This is the upright at each rear corner of a bolted, free-standing camera gantry frame. Twenty are needed a year. Heights are from its lower end.

- Beams 40 wide and 80 high meet it at 345 and 1960 (their centres): side beams on the middle of its front face, cross beams on its inner face, 20 from the rear face.
- Each beam end carries two M8 button-head screws, 40 apart vertically. The heads are 14 wide, with their undersides 4.5 off the beam's end. They are tightened with a 5 mm key once the beam is in place.
- The top is at 2000.
- Diagonals fix, adjustably, with one M6 each: front face at 768, inner face at 693. A corner bracket fixes with one M8: inner face at 1980, 20 from the front. On the right leg, a limit switch's bracket fixes with two M5: outer face at 1980, 20 from the front and 20 from the rear.
- A foot plate, 40 x 80, fixes below with two M8 screws, 40 apart.
- Load: 690 N downward, if the frame rocks on two feet.

The joints decide this part, not the load. The four corners of a 40 x 80 slotted profile alone have about 256 mm², so 690 N gives 2.7 MPa.

I saw it to 2000 from 6063-T6 profile. The slots have an 8.2 mouth, a 4.5 lip and a 20 wide chamber, so the beams' screw heads slide in behind the lip. The same slots take nuts for the diagonals and both brackets at any height.

The heads then face away from anyone with a key. So 7 mm holes run through the leg at 325, 365, 1940 and 1980, in line with the screws. They go through the 80 depth for the side beams and through the 40 width for the cross beams. They also set the height: a beam is right when the key enters its screw. On the right leg, the switch's bracket covers the outer hole at 1980, so it and its nut are set there only once the top cross beam is tight.

The two cores at the lower end are tapped M8, 24 deep, for the foot plate. The upper end stays plain.

The model, in build123d:

```python
"""Rear leg. Z = 0 is its middle, 1000 above its lower end, and +Y is its front. LOW_Z and TOP_Z are the beams' heights over the floor, which lies FOOT_HEIGHT below the leg."""

from functools import cache
from build123d import *

CELL = 40
SLOT_MOUTH, SLOT_LIP, SLOT_WIDTH, SLOT_DEPTH, SLOT_FLOOR = 8.2, 4.5, 20, 12.25, 11.5
CORE, CORE_THREAD, PROFILE_WALL, VOID_FLOOR, KEY_HOLE = 6.8, 24, 2, 14, 7
LEG_LENGTH = 2000
FOOT_HEIGHT = 70
HEIGHT = FOOT_HEIGHT + LEG_LENGTH
TOP_Z, LOW_Z = HEIGHT - CELL, 415
X, Y, Z = Vector(1, 0, 0), Vector(0, 1, 0), Vector(0, 0, 1)
SIGNS = (-1, 1)
DOWN = (Align.CENTER, Align.CENTER, Align.MAX)


def on(point, out=Z, along=None):
    """A place on a face: its Z points out of the face, its X along it."""
    return Location(Plane(origin=Vector(point), x_dir=along, z_dir=out))


def drill(places, d, depth):
    with Locations(*places):
        Cylinder(d / 2, depth, align=DOWN, mode=Mode.SUBTRACT)


@cache
def profile(cells):
    """The frame's section: one cell wide along X, one or two along Y."""
    half, cores = CELL / 2, [(0, (k - (cells - 1) / 2) * CELL) for k in range(cells)]
    side = [(SLOT_MOUTH / 2, 1), (SLOT_MOUTH / 2, -SLOT_LIP), (SLOT_WIDTH / 2, -SLOT_LIP), (SLOT_WIDTH / 2, (SLOT_WIDTH - SLOT_FLOOR) / 2 - SLOT_DEPTH), (SLOT_FLOOR / 2, -SLOT_DEPTH)]
    mouths = [Location((0, j * cells * half), 90 - 90 * j) for j in SIGNS] + [Location((i * half, y), -90 * i) for i in SIGNS for _, y in cores]
    void = half - SLOT_WIDTH / 2 - PROFILE_WALL
    with BuildSketch() as section:
        RectangleRounded(CELL, cells * CELL, 4)
        with Locations(*mouths):
            Polygon(*side[::-1], *[(-x, y) for x, y in side], align=None, mode=Mode.SUBTRACT)
        with Locations(*cores):
            Circle(CORE / 2, mode=Mode.SUBTRACT)
        with GridLocations(CELL - void - PROFILE_WALL, cells * CELL - void - PROFILE_WALL, 2, 2):
            RectangleRounded(void - PROFILE_WALL, void - PROFILE_WALL, 2, mode=Mode.SUBTRACT)
        if cells == 2:
            quarter = [(half - PROFILE_WALL, void), (VOID_FLOOR / 2 + SLOT_DEPTH - void, void), (VOID_FLOOR / 2, SLOT_DEPTH)]
            upper = quarter + [(-x, y) for x, y in quarter[::-1]]
            Polygon(*upper, *[(-x, -y) for x, y in upper], align=None, mode=Mode.SUBTRACT)
    return section.sketch


def core_ends(cells, length, ends=SIGNS):
    """The mouths of a profile's cores; the profile lies about its middle, along Z."""
    return [on((0, (k - (cells - 1) / 2) * CELL, end * length / 2), Z * end) for end in ends for k in range(cells)]


def leg_key_holes(cross_beams):
    """Holes for the key that tightens the beams' screws, with their depths: side beams on +Y, cross beams in the slot at -Y."""
    heights = lambda beams: [z + k * CELL / 2 - FOOT_HEIGHT - LEG_LENGTH / 2 for z in beams for k in SIGNS]
    return [([on((0, -CELL, z), -Y) for z in heights((LOW_Z, TOP_Z))], 2 * CELL), ([on((CELL / 2, -CELL / 2, z), X) for z in heights(cross_beams)], CELL)]


cross_beams = [LOW_Z, TOP_Z]

with BuildPart() as part:
    extrude(profile(2), LEG_LENGTH / 2, both=True)
    drill(core_ends(2, LEG_LENGTH, [-1]), 8, CORE_THREAD)
    for places, depth in leg_key_holes(cross_beams):
        drill(places, KEY_HOLE, depth)

result = part.part
```
